A pneumatic actuator has two parallel cylinders that must push in opposite directions. This cover closes their far ends and crosses the air over.
- Measured from the housing's midplane (y) and base (z), the cylinders are 16 mm bores at y ±12.5, z 15.5.
- The housing holds a 16 x 1.2 O-ring at each cylinder's mouth, in a seat 19.2 across and 0.9 deep. It seals against the cover's flat joint face.
- Air arrives through 3 mm ways at y ±18.5, z 31. Each must reach the cylinder on the other side, and the two circuits must not mix.
- Pressure up to 7 bar; each cylinder passes 1.9 cm³ in 0.2 s.
- The pistons stop 3.5 mm or more inside the joint face.
- Threads for M3 screws wait at (±8.5, 30.5) and (±15.5, 3.8).
- The housing is 50 x 34.5 mm. Switches slide in from this end too, through side slots 6.6 wide and 4.5 deep at z 5.7 and 25.7.
- 600 a year, at -10 to 80 °C.

The two air paths must cross without meeting, so they pass at different heights. One cross drilling runs 3.5 mm above the cylinder axes and the other 3.5 mm below. Both are 2.8 mm in diameter, which leaves 4.2 mm of metal between them.

Each starts at a side face, meets an upright 2 mm drilling from its air way, and ends 8 mm past the middle. There a 2.5 mm hole opens into the opposite cylinder. Every passage is a straight drilling from outside, so the cover, 9 mm thick without its spigots, can be milled from 6061. Pressed balls close the four mouths: 2.5 mm on top, 3 mm in the sides, where they lie flush.

Spigots 15.9 mm across enter the cylinders by 2 mm and locate the cover, clear of the pistons. Notches 7 mm wide keep the switch slots open. Anodising protects it against damp air.

CAD program (CadQuery, mm):

```python
"""End cover. Leads each gallery across to the far end of the other bore."""

import cadquery as cq

EDGE = 0.4  # broken outside edges
LEAD = 0.3  # chamfer round the outer face
SMALL_LEAD = 0.2  # lead-in of small holes and pins
REAM_STOCK, REAM_ROOM = 0.1, 0.5  # a reamed hole is first drilled so much smaller and deeper
CLEAR_HOLE = {3: 3.4, 4: 4.3, 5: 5.5}  # clearance holes of metric screws
BODY_W = 50
BODY_H = 34.5
BORE_Y = 12.5
BORE_Z = 15.5
GALLERY_Y = 18.5
GALLERY_Z = 31
SLOT_Z = (5.7, 25.7)  # T-slots for magnetic switches
SLOT_DEPTH = 4.5
COVER_T, COVER_INSET = 9, 0.25  # short of the body's top and base, and flush with its sides
NOTCH_W, NOTCH_R = 7, 1  # the switch slots run on through the covers
SPIGOT_D, SPIGOT_L = 15.9, 2  # they locate a cover in the cylinders
COVER_M, COVER_CBORE_D, COVER_CBORE_DEPTH = 3, 5.8, 3.8
COVER_SCREWS = [(side * y, z) for y, z in ((8.5, 30.5), (15.5, 3.8)) for side in (-1, 1)]
RISER_D, FEED_D, CROSS_D = 2, 2.5, 2.8  # drillings
CROSS_RISE = 3.5  # one cross-over passes so far above the cylinders' axes, the other as far below
CROSS_FEED_Y = 8
RISER_Y, END_RISER_X = 18, -COVER_T / 2
RISER_BALL, CROSS_BALL = 2.5, 3  # pressed balls shut the drillings
RISER_BALL_DEPTH, CROSS_BALL_DEPTH = 0.8, 1.5  # of their centres
BALL_GRIP, BALL_SEAT = 0.05, 0.8  # interference, and reamed length beyond the centre
GALLERY_SEAT_D, GALLERY_SEAT_DEPTH = 5.1, 0.75  # seat of the 3 x 1 O-ring at each gallery
SIDES = (-1, 1)


def bored(body, face, points, d, depth):
    """Cuts a hole down from each point of a face's workplane."""
    return body.copyWorkplane(face).pushPoints(points).hole(d, depth)


def reamed(body, face, points, d, depth):
    """Cuts a blind reamed hole down from each point, with a 90 degree lead-in."""
    body = bored(body, face, points, d - REAM_STOCK, depth + REAM_ROOM)
    return body.copyWorkplane(face).pushPoints(points).cskHole(d, d + 2 * SMALL_LEAD, 90, depth)


def cover_outline():
    """Corners (y, z) of a cover's outline."""
    side, floor, low, high = BODY_W / 2, BODY_W / 2 - SLOT_DEPTH, COVER_INSET, BODY_H - COVER_INSET
    half = [(side - EDGE, low), (side, low + EDGE)]
    for z in SLOT_Z:
        lower = [(side, -NOTCH_W / 2 - EDGE), (side - EDGE, -NOTCH_W / 2), (floor, -NOTCH_W / 2)]
        half += [(y, z + dz) for y, dz in lower] + [(y, z - dz) for y, dz in reversed(lower)]
    half += [(side, high - EDGE), (side - EDGE, high)]
    return half + [(-y, z) for y, z in reversed(half)]


def cover_plate(riser_x):
    """The plate with its spigots, screw holes, air inlets and upper ball seats. The joint face is x = 0 and the outer face looks to -x."""
    floor = BODY_W / 2 - SLOT_DEPTH
    joint = cq.Workplane("YZ")
    plate = (
        cq.Workplane("YZ")
        .polyline(cover_outline())
        .close()
        .extrude(-COVER_T)
        .edges("|X")
        .filter(lambda e: abs(abs(e.Center().y) - floor) < 0.01)
        .fillet(NOTCH_R)
        .faces("<X")
        .edges()
        .chamfer(LEAD)
    )
    plate = (
        plate.copyWorkplane(joint)
        .pushPoints([(side * BORE_Y, BORE_Z) for side in SIDES])
        .circle(SPIGOT_D / 2)
        .extrude(SPIGOT_L)
        .faces(">X")
        .edges()
        .chamfer(EDGE)
    )
    plate = (
        plate.copyWorkplane(cq.Workplane("ZY", origin=(-COVER_T, 0, 0)))
        .pushPoints([(z, y) for y, z in COVER_SCREWS])
        .cboreHole(CLEAR_HOLE[COVER_M], COVER_CBORE_D, COVER_CBORE_DEPTH, COVER_T)
    )
    # each gallery of the body opens through an O-ring into an upright drilling, which a ball shuts
    galleries = [(side * GALLERY_Y, GALLERY_Z) for side in SIDES]
    plate = bored(plate, joint, galleries, GALLERY_SEAT_D, GALLERY_SEAT_DEPTH)
    plate = bored(plate, joint, galleries, RISER_D, -riser_x)
    return reamed(
        plate,
        cq.Workplane("XY", origin=(0, 0, BODY_H - COVER_INSET)),
        [(riser_x, side * RISER_Y) for side in SIDES],
        RISER_BALL - BALL_GRIP,
        RISER_BALL_DEPTH + BALL_SEAT,
    )


top = BODY_H - COVER_INSET
cover = cover_plate(END_RISER_X)
for side in SIDES:
    z = BORE_Z + side * CROSS_RISE
    upper_face = cq.Workplane("XY", origin=(0, 0, top))
    cover = bored(cover, upper_face, [(END_RISER_X, side * RISER_Y)], RISER_D, top - z)
    side_face = cq.Workplane(cq.Plane((-COVER_T / 2, side * BODY_W / 2, z), (1, 0, 0), (0, side, 0)))
    cover = bored(cover, side_face, [(0, 0)], CROSS_D, BODY_W / 2 + CROSS_FEED_Y)
    cover = reamed(cover, side_face, [(0, 0)], CROSS_BALL - BALL_GRIP, CROSS_BALL_DEPTH + BALL_SEAT)
    spigot_face = cq.Workplane("YZ", origin=(SPIGOT_L, 0, 0))
    cover = bored(cover, spigot_face, [(-side * CROSS_FEED_Y, z)], FEED_D, SPIGOT_L + COVER_T / 2)

result = cover
```
